- One of two pins that locate a bought actuator's foot on a vehicle's track unit. The other is a plain 12 mm dowel, 84 mm away.
- The foot's holes come ready drilled, and their distance may be 0.1 mm off.
- From its rear end the pin passes through a 20 mm thick block with an 11.97 mm hole, a 9.5 mm plate with a 12.02 mm hole, and goes up to 17 mm into the foot, whose hole is 12.02 mm.
- It must stop the foot turning about the plain dowel: up to 17 kN, square to the line between the two pins.
- Only the rear end can be reached, and the pin must come out again when the actuator is changed.
- Four a year.

Two full round pins would jam on a foot whose holes are 0.1 mm off. So this one is full only in the direction that stops rotation.

The shank is 12 mm across and 20 long, and presses into the block. Beyond it a 25 mm head passes the plate and enters the foot by 15.5 mm. The head is 11.97 mm over two lands, each 2.5 mm wide, and relieved to about 9.3 mm along the line between the pins. With 0.05 mm of play in the hole, lands that narrow accept an error of about 0.12 mm.

The relief leaves roughly 69 mm² of section, so 17 kN shears it with about 250 MPa. That calls for 42CrMo4.

The pin is turned, its head milled and its shank ground for the press fit. It stays bare: 0.01 mm of nickel all round would tighten the press fit and leave the head 0.03 mm of play, with which the lands accept an error of only about 0.07 mm. An M6 thread, 10 mm deep in the rear end, takes a puller.

The model, in OpenSCAD:

```openscad
// Foot diamond pin. Its threaded end lies at z = 0; its head is relieved along x, toward the round dowel

$fn = 96;
eps = 0.01;

PITCH = 1;
TAP_DRILL = 5;
DOWEL = 12;
PULL_THREAD = [6, 10];
// a diamond pin's head bears on two lands, so that holes up to 0.12 off their distance take it
DIAMOND_LAND = 2.5;
DIAMOND_PLAY = 0.03;
DIAMOND_ANGLE = 30;
GUIDE_FLOOR = 20;

d = DOWEL;
length = 45;
shank = GUIDE_FLOOR;
head = (d - DIAMOND_PLAY) / 2;
head_chamfer = d / 10;
shank_chamfer = 0.5;
tip = sqrt(pow(d - DIAMOND_PLAY, 2) - pow(DIAMOND_LAND, 2)) / 2 + DIAMOND_LAND / 2 / tan(DIAMOND_ANGLE);
waist = tip * tan(DIAMOND_ANGLE);

// A plain hole down from z = 0.
module drill(d, depth) {
    translate([0, 0, -depth])
        cylinder(d = d, h = depth + eps);
}

// A blind thread, with room for the tap below it.
module tap(d, depth) {
    drill(d, depth);
    drill(TAP_DRILL, depth + 2 * PITCH);
}

module shank() {
    rotate_extrude()
        polygon([
            [0, -shank],
            [d / 2, -shank],
            [d / 2, -shank_chamfer],
            [d / 2 - shank_chamfer, 0],
            [0, 0]
        ]);
}

module diamond_head() {
    intersection() {
        rotate_extrude()
            polygon([
                [0, -length],
                [head - head_chamfer, -length],
                [head, -length + head_chamfer],
                [head, -shank + eps],
                [0, -shank + eps]
            ]);
        translate([0, 0, -length - 1])
            linear_extrude(length - shank + 2)
                polygon([[waist, 0], [0, tip], [-waist, 0], [0, -tip]]);
    }
}

difference() {
    union() {
        shank();
        diamond_head();
    }
    tap(PULL_THREAD[0], PULL_THREAD[1]);
}
```
